Design the outer shell of a vacuum oven's door: the face that the user sees, with a window in it.

Datum: the middle of the front face.
- Hinges seat on the left side and latches on the right, each 430 mm out. Tapped bars 6 mm thick lie inside these sides and carry the loads.
- Hinge screws, M6: 35 mm behind the front, at heights ±332 mm and 26 mm above and below each.
- Latch screws, M5: 38 mm behind the front, at heights 223, 121, −196 and −298 mm.
- A clear shield, 596 mm square, is taped inside round the window. The tape is 25 mm wide along the shield's edge and should not show.
- A glass pane, 680 × 800 mm, floats inside. Its rear face lies 56 mm behind the front, and its edges should be covered.
- The panel above starts at height 430 mm. Its upright edges are chamfered 15 mm, and the door should match.
- The cabinet begins 68 mm behind the front.
- 300 a year.

Hinge and latch loads go into the bars, so the shell mainly has to cover, hold the shield and look right. That allows 1.5 mm DC01 sheet, laser cut, folded and powder coated.

- **One pan, 860 × 840 mm.** The sides give hinges and latches their flat seats, and 10 mm stays free under the panel above.
- **53 mm deep.** This covers the pane's edges to within 3 mm of its rear face and stays 15 mm off the cabinet.
- **Chamfers.** Each upright edge has two 45° bends instead of one square one, to match the panel above. The flat side behind them is 38 mm deep. The corners at top and bottom are welded shut.
- **Window, 536 mm square.** The shield laps it by 30 mm all round, so the 25 mm tape lies wholly on metal and starts 5 mm back from the edge, out of sight.
- **Plain holes, 6.6 and 5.5 mm.** The sheet is too thin to hold a thread, and the bars behind are tapped.

CAD program (OpenSCAD, mm):

```openscad
/* Door pan, about the middle of its front face: seen from the front, x points right, y down and z to the rear. */

$fn = 96;
eps = 0.1;

WIDTH = 860;
FRONT_Y = -68;
CHAMFER = 15;
CORNER_GAP = 0.2;
SIDE_X = WIDTH / 2;
CLEAR_5 = 5.5;
CLEAR_6 = 6.6;
MID_Z = 520;
DOOR_H = 840;
DOOR_BACK = -15;
DOOR_T = 1.5;
WINDOW = 536;
WINDOW_R = 10;
HINGES_APART = 664;
HINGE_SCREW_OFF = 25.5;
HINGE_SCREW_PITCH = 26;
HINGE_Y = DOOR_BACK / 2;
LATCH_Y = -24;
LATCH_ZS = [310, 729];
LATCH_DROP = 37;
LATCH_SCREWS_APART = 102;
LATCH_SCREW_X = -6;

// So many places at this pitch, evenly about 0.
function row(pitch, count) = [for (k = [0 : count - 1]) pitch * (k - (count - 1) / 2)];

// A hole along x through a side whose outer face is at x.
module side_hole(x, y, z, d) {
    translate([x, y, z])
        rotate([0, 90, 0])
            cylinder(d = d, h = 2 * (DOOR_T + eps), center = true);
}

// A rectangle with round corners, from z0 to z1.
module slab(length, width, radius, z0, z1) {
    translate([0, 0, z0])
        linear_extrude(z1 - z0)
            offset(r = radius)
                square([length - 2 * radius, width - 2 * radius], center = true);
}

// The section of a sheet folded around the inside of the outline; the inside radius is t.
module folded(points, t) {
    difference() {
        offset(r = 2 * t) offset(delta = -2 * t) polygon(points);
        offset(r = t) offset(delta = -2 * t) polygon(points);
    }
}

// Folds up a flange from the flat's edge at y; its outer face lies 2 t further out.
module flange(y, length, height, t) {
    spare = 10 * t; // closes the outline beyond the ends of the sheet
    translate([0, y, 0])
        rotate([90, 0, 90])
            linear_extrude(length, center = true)
                intersection() {
                    folded([[-spare, 0], [2 * t, 0], [2 * t, height + spare], [-spare, height + spare]], t);
                    translate([-t, -t]) square([4 * t, height + t]);
                }
}

// The pan: two folds of 45 degrees at each end, under the top and bottom flanges.
// Each corner is drawn as folded, with its bend relief, and is then welded shut and dressed
module chamfered_pan(height, depth, t) {
    spare = 10 * t;
    flat = SIDE_X - CHAMFER - 2 * t * tan(45 / 2);
    root = SIDE_X - CHAMFER + 2 * t;
    line = [
        [-SIDE_X, depth + spare], [-SIDE_X, CHAMFER], [CHAMFER - SIDE_X, 0],
        [SIDE_X - CHAMFER, 0], [SIDE_X, CHAMFER], [SIDE_X, depth + spare]
    ];
    relief = [
        [-root - 2 * t, -eps], [root + 2 * t, -eps], [root + 2 * t, 0],
        [root - t, 3 * t], [t - root, 3 * t], [-root - 2 * t, 0]
    ];
    end = [
        [-SIDE_X, depth], [-SIDE_X, CHAMFER], [-root, 2 * t],
        [root, 2 * t], [SIDE_X, CHAMFER], [SIDE_X, depth]
    ];

    difference() {
        rotate([90, 0, 0])
            linear_extrude(height - 2 * (t + CORNER_GAP), center = true)
                intersection() {
                    folded(line, t);
                    translate([-SIDE_X - t, -t]) square([WIDTH + 2 * t, depth + t]);
                }
        for (s = [-1, 1])
            translate([0, s * (height / 2 - t), 0])
                rotate([90, 0, 0])
                    linear_extrude(2 * t, center = true) polygon(relief);
    }
    for (a = [0, 180])
        rotate(a) {
            flange(height / 2 - 2 * t, 2 * flat, depth, t);
            translate([0, (height - t) / 2, 0])
                rotate([90, 0, 0])
                    linear_extrude(t, center = true) polygon(end);
        }
}

difference() {
    chamfered_pan(DOOR_H, DOOR_BACK - FRONT_Y, DOOR_T);

    slab(WINDOW, WINDOW, WINDOW_R, -eps, DOOR_T + eps);

    // hinge screws
    for (s = [-1, 1], y = row(HINGE_SCREW_PITCH, 3))
        side_hole(-SIDE_X, s * HINGES_APART / 2 + y, HINGE_Y - HINGE_SCREW_OFF - FRONT_Y, CLEAR_6);

    // latch screws
    for (z = LATCH_ZS, s = [-1, 1])
        side_hole(SIDE_X, MID_Z - z + LATCH_DROP + s * LATCH_SCREWS_APART / 2,
                  LATCH_Y + LATCH_SCREW_X - FRONT_Y, CLEAR_5);
}
```
